A scanner's lid is lifted by its front edge. This part fills a pocket in the fixed deck below that edge and gives the fingers room to reach under the lid. Datum: x from the lid's middle, y back from the body's front face, z down from the deck's top.

- Pocket: x −167.5 to 240.5, back to y 79.5, 5 deep. Its front part, back to y 33.5, is 25.5 deep and open to the front; the part may stand 12 proud there. Behind the 5 mm front wall this front part has no floor and opens into the body. The pocket's rear corners are rounded to 5.5, the front part's lower left edge to 3.5.
- The lid's own finger opening starts 1 mm above the deck: x −146 to 219 at the front, narrowing to −71 to 144 at y 26.
- M4 threads in the metal plate below: x −153 and 224, y 69.
- A magnet, 20 mm across and 3 thick, sits hidden at x 0, y 55, within 2 mm of the top. It is drawn upward by a partner in the lid.
- Visible, coloured, wiped with ethanol.
- 250 a year.

The part is large, visible and lightly loaded, and 250 a year suits polyurethane cast in a soft tool and then painted. A soft tool wants no undercuts, so the finger scoop opens upward and forward.

The scoop repeats the lid's outline: 365 mm wide at the front, 215 mm at its back and 38 mm deep. It goes 17 mm down, leaving an 8 mm floor and a 7 mm rear wall. The front face's outer edges are rounded to 1.5 mm.

Behind the scoop the part thins to a 5 mm plate that fills the shallow pocket, with 0.5 mm of play at the back and 1.5 mm at each end. The magnet goes into a 20.2 mm pocket from below, under a 2 mm skin, so nothing shows and the wiped top has no joint over the magnet. The gap round the part is still a way in, under the plate and into the body: the cloth must be damp, not dripping, and the magnet a plated one, glued in. The two countersunk 4.5 mm holes are drilled in a jig after casting, because shrinkage would shift cast holes away from the metal plate's threads. The length suffers too, by the usual ±0.3%, or ±1.2 mm. With only 0.5 mm of play at each end the part would be 407 mm long, and a long casting, at 408.2 mm, wouldn't enter the 408 mm pocket. So the part is 405 mm long: a long casting measures 406.2 mm and goes in untrimmed, even if the deck is cast too and its pocket comes out 1.2 mm short, at 406.8 mm. The jig centres the part between its ends, so that they share the error. The price is a wider gap there, 2.1 mm at each end of a short casting in a true pocket.

The model, in FreeCAD:

```python
"""Deck grip, drawn where it stands in the body: the lid's middle is at x = 131, the body's front face at y = 0, and z points up, with the deck's top at 375."""

import FreeCAD as App
import Part
from FreeCAD import Vector

CLEAR = {2: 2.4, 3: 3.4, 4: 4.5, 5: 5.5, 8: 9}  # clearance holes of the metric threads
SINK = 2.24  # countersunk head over thread diameter, ISO 10642


def about(middle, half):
    return middle - half, middle + half


def slab(xs, ys, zs):
    """A box between the given faces."""
    size = [max(span) - min(span) for span in (xs, ys, zs)]
    return Part.makeBox(*size, Vector(min(xs), min(ys), min(zs)))


HALF = 375
BOTTOM = 15
DECK = 375
WALL = 5
EDGE = 3
HOOD_X = -115
GRIP_X, GRIP_Y, GRIP_Z, GRIP_R = (-35, 370), (-12, 79), (350, 396), 5  # 1.5 short of the pocket at each end, for the castings' scatter
SCOOP = [(-15, GRIP_Y[0]), (60, 26), (275, 26), (350, GRIP_Y[0])]
SCOOP_Z = (358, 387)
GRIP_SCREWS = [Vector(x, 69, DECK) for x in (-22, 355)]
LID_X = (HOOD_X + 2, HALF)
LID_MID = sum(LID_X) / 2
CATCH_AT, CATCH, SKIN = (LID_MID, 55), (20, 3), 2  # the magnet's place, its diameter and thickness, and the skin over it
GRIP_BACK = 33  # behind this the grip is a thin plate


def grip_block(zs):
    """The thick front block, cut from a taller one that reaches up into the lid, between two heights."""
    block = slab(GRIP_X, (GRIP_Y[0], GRIP_BACK), GRIP_Z)
    middle = sum(GRIP_Z) / 2
    edges = [
        e for e in block.Edges
        if abs(e.CenterOfMass.x - GRIP_X[0]) < 0.01
        and abs(e.CenterOfMass.z - middle) > 1
        and e.BoundBox.YLength > 1
    ]
    block = block.makeFillet(EDGE, edges)
    return block.common(slab(about(0, HALF), GRIP_Y, zs))


def grip_plate():
    """The thin plate that fills the shallow pocket."""
    plate = slab(GRIP_X, (0, GRIP_Y[1]), (DECK - WALL, DECK))
    edges = [
        e for e in plate.Edges
        if e.BoundBox.ZLength > 1 and e.BoundBox.XLength < 1 and abs(e.CenterOfMass.y - GRIP_Y[1]) < 0.01
    ]
    return plate.makeFillet(GRIP_R, edges)


grip = grip_block((BOTTOM, DECK)).fuse(grip_plate()).removeSplitter()
front = [e for e in grip.Edges if abs(e.CenterOfMass.y - GRIP_Y[0]) < 0.01]
grip = grip.makeFillet(EDGE / 2, front)

points = [Vector(x, y, SCOOP_Z[0]) for x, y in SCOOP]
scoop = Part.Face(Part.makePolygon(points + points[:1]))
grip = grip.cut(scoop.extrude(Vector(0, 0, DECK - SCOOP_Z[0])))

grip = grip.cut(Part.makeCylinder((CATCH[0] + 0.2) / 2, CATCH[1], Vector(*CATCH_AT, DECK - SKIN - CATCH[1])))

d, sink = CLEAR[4], 4 * SINK
sink_depth = (sink - d) / 2
for mouth in GRIP_SCREWS:
    grip = grip.cut(Part.makeCylinder(d / 2, WALL, mouth - Vector(0, 0, WALL)))
    grip = grip.cut(Part.makeCone(d / 2, sink / 2, sink_depth, mouth - Vector(0, 0, sink_depth)))

result = grip.removeSplitter()
Part.show(result)
```
